- Tap water runs through this part to keep a stirred culture at 37 °C. Depths are from the lid's underside, x/y in mm from the stirrer's axis.
- Ends: welded into two sockets, 8.1 mm wide, with floors 10 mm down, at −44/−15 and −44/41.
- Heat: 65 W of stirring in 3 L, whose surface is 121 mm down. Batches of 2 L, 172 mm down, need cooling too.
- Water: up to 20 °C and 2 bar.
- Room: the turbines are 72 mm across, the lower one ending 218 mm down; a foam breaker sweeps 76 mm. An air pipe lies from 244 mm down. The baffle cage has a 136 mm bore; on both axes its strips reach in to 56 mm radius.
- It is emptied, then steamed at 121 °C; culture touches its outside.
- Quantity: 150 a year.

Two ports and one clear space beside the turbines suit a simple U. There is no joint in the culture, as both welds are up at the lid.

It is bent from 8 × 1 mm tube of 316L. The bends have a 16 mm radius, two diameters, so the tube stays round.

- **Depth:** the bottom run lies from 230 to 238 mm down. That is 12 mm lower than the blades and 6 mm above the air pipe, and as deep as the space sensibly allows, so 2 L also covers it.
- **Legs:** the nearer one passes the turbines by 6.5 mm and the foam breaker by 4.5 mm.
- **Cooling:** the need is 65 W / 17 K = 3.8 W/K. In 3 L about 270 mm of tube is wet, which gives π × 8 × 270 = 6,800 mm². I estimate 13 W/K from this, to be tested.
- **Pressure:** 0.2 × 3 / 1 = 0.6 MPa in the wall, so strength does not decide it.

CAD program (OpenSCAD, mm):

```openscad
// Cooling loop. The origin is the middle of the tube's end at x/y -44/-15,
// 10 mm below the lid's underside; z points up.

$fn = 192;

LOOP_PORTS = [[-44, -15], [-44, 41]];
TUBE_D = 8;
TUBE_WALL = 1;
TUBE_BEND = 16;
LOOP_DROP = 224;  // cooling loop, 13 W/K in 3 litres
LOOP_SPAN = LOOP_PORTS[1][1] - LOOP_PORTS[0][1];
eps = 0.01;

// A quarter bend in the YZ plane, starting at the given angle from +y
module bend(d, start)
    rotate([90, 0, 90])
        rotate([0, 0, start])
            rotate_extrude(angle = 90)
                translate([TUBE_BEND, 0])
                    circle(d = d);

// A solid rod along the loop, its open ends raised by over
module piped(d, over = 0) {
    leg = LOOP_DROP - TUBE_BEND;

    for (y = [0, LOOP_SPAN])
        translate([0, y, -leg - eps])
            cylinder(d = d, h = leg + eps + over);

    translate([0, TUBE_BEND - eps, -LOOP_DROP])
        rotate([-90, 0, 0])
            cylinder(d = d, h = LOOP_SPAN - 2 * TUBE_BEND + 2 * eps);

    translate([0, TUBE_BEND, -leg])
        bend(d, 180);
    translate([0, LOOP_SPAN - TUBE_BEND, -leg])
        bend(d, 270);
}

difference() {
    piped(TUBE_D);
    piped(TUBE_D - 2 * TUBE_WALL, over = 1);
}
```
